- First gear on each of two small motors in a toy car.
- The shaft is 2.0 mm, knurled steel, and stands 9.4 mm out of the motor's face. A boss round it is 1.7 mm high.
- It drives a 30-tooth gear at 9.80 mm centres on one motor and a 34-tooth gear at 10.80 on the other. Both are module 0.5, 20 degrees, with a profile shift of -0.35 and with teeth from 2.0 to 4.3 mm in front of the motor's face at most.
- After this part is fitted, the motor goes into its seat through a 6.25 mm hole, so the part must pass that hole.
- Torque: 5.3 N mm at stall, reversed without warning, at up to 18,750 rpm.
- It must never slip on the shaft.
- 400,000 a year.

The 6.25 mm hole sets the size. Nine teeth with a profile shift of 0.35 measure 5.75 mm over the tips and pass with 0.25 mm all round. A like pinion with ten teeth would measure 6.25 mm and leave no clearance. The shift also thickens the feet of so few teeth.

The grip is a plain press fit: a 1.91 mm bore on the 2.0 mm knurled shaft. That stretches the bore by nearly 5 %, with only 0.77 mm of material under the teeth. PA6 is tough enough to take this and hold on, where a stiffer plastic could split.

The pinion is 3.9 mm long although its partners' teeth are 2.3 at most. The extra length is for grip on the shaft, and 0.3 mm of it also for tolerance in how far the pinion is pressed on. The rest adds nothing to that tolerance: the motor's end of the pinion must clear the boss at 1.7 mm and still cover the wheels' teeth from 2.0, so it is pressed to 1.85 mm from the motor's face, within 0.15 either way. A small cone at the motor's end of the bore starts it straight. Tooth load is low, 5.3 / 2.25 = 2.4 N.

The part in build123d (millimetres):

```python
"""Motor pinion: z = 0 is its end next to the motor, 1.85 in front of the motor's face, and it runs away from the motor toward -z."""

from collections import namedtuple
from math import acos, cos, pi, radians, sin, tan
from build123d import *

DRAFT = 0.6
PRESSURE_ANGLE = 20
BACKLASH = 0.04
ROOT_DEPTH, ROOT_ROUND = 1.4, 0.25  # in modules
Gear = namedtuple("Gear", "teeth module shift top")  # top: added to the tip radius; below zero, as here, it trims the tips
MOTOR_PINION = Gear(9, 0.5, 0.35, -0.05)
PINION_W = 3.9
MOTOR_SHAFT_D = 2


def slope(angle=DRAFT):
    return tan(radians(angle))


def peg(d, start, end, draft=DRAFT):
    """A round boss, pin or hole: d across at its start, narrowing toward its end."""
    start, way = Vector(start), Vector(end) - Vector(start)
    place = Plane(start, z_dir=way)
    return Solid.make_cone(d / 2, d / 2 - way.length * slope(draft), way.length, place) if draft else Solid.make_cylinder(d / 2, way.length, place)


def tip_r(gear):
    return gear.module * (gear.teeth / 2 + 1 + gear.shift) + gear.top


def root_r(gear):
    return gear.module * (gear.teeth / 2 - ROOT_DEPTH + gear.shift)


def teeth(gear, z0, z1):
    """An involute spur gear with round roots and a tooth on +x."""
    count, module, shift, _ = gear
    pitch, alpha = module * count / 2, radians(PRESSURE_ANGLE)
    base, tip, root = pitch * cos(alpha), tip_r(gear), root_r(gear)
    involute = lambda a: tan(a) - a
    half = lambda r: (module * (pi / 2 + 2 * shift * tan(alpha)) - BACKLASH) / (2 * pitch) + involute(alpha) - involute(acos(min(base / r, 1)))
    at = lambda r, a: (r * cos(a), r * sin(a), z0)
    foot, edges = root + ROOT_ROUND * module, []
    start = max(base, foot)
    for k in range(count):
        mid, after = 2 * pi * k / count, 2 * pi * (k + 1) / count
        for side in (-1, 1):
            edges.append(Edge.make_three_point_arc(*[at(r, mid + side * half(r)) for r in (start, (start + tip) / 2, tip)]))
            if foot < base:
                edges.append(Edge.make_line(at(foot, mid + side * half(start)), at(start, mid + side * half(start))))
        edges.append(Edge.make_line(at(tip, mid - half(tip)), at(tip, mid + half(tip))))
        edges.append(Edge.make_three_point_arc(at(foot, mid + half(start)), at(root, (mid + after) / 2), at(foot, after - half(start))))
    return Solid.extrude(Face(Wire(edges)), (0, 0, z1 - z0))


with BuildPart() as pinion:
    add(teeth(MOTOR_PINION, -PINION_W, 0))
    add(peg(MOTOR_SHAFT_D - 0.09, (0, 0, 0), (0, 0, -PINION_W), 0), mode=Mode.SUBTRACT)
    add(peg(MOTOR_SHAFT_D + 0.2, (0, 0, 0), (0, 0, -0.3), 35), mode=Mode.SUBTRACT)

result = pinion.part
```
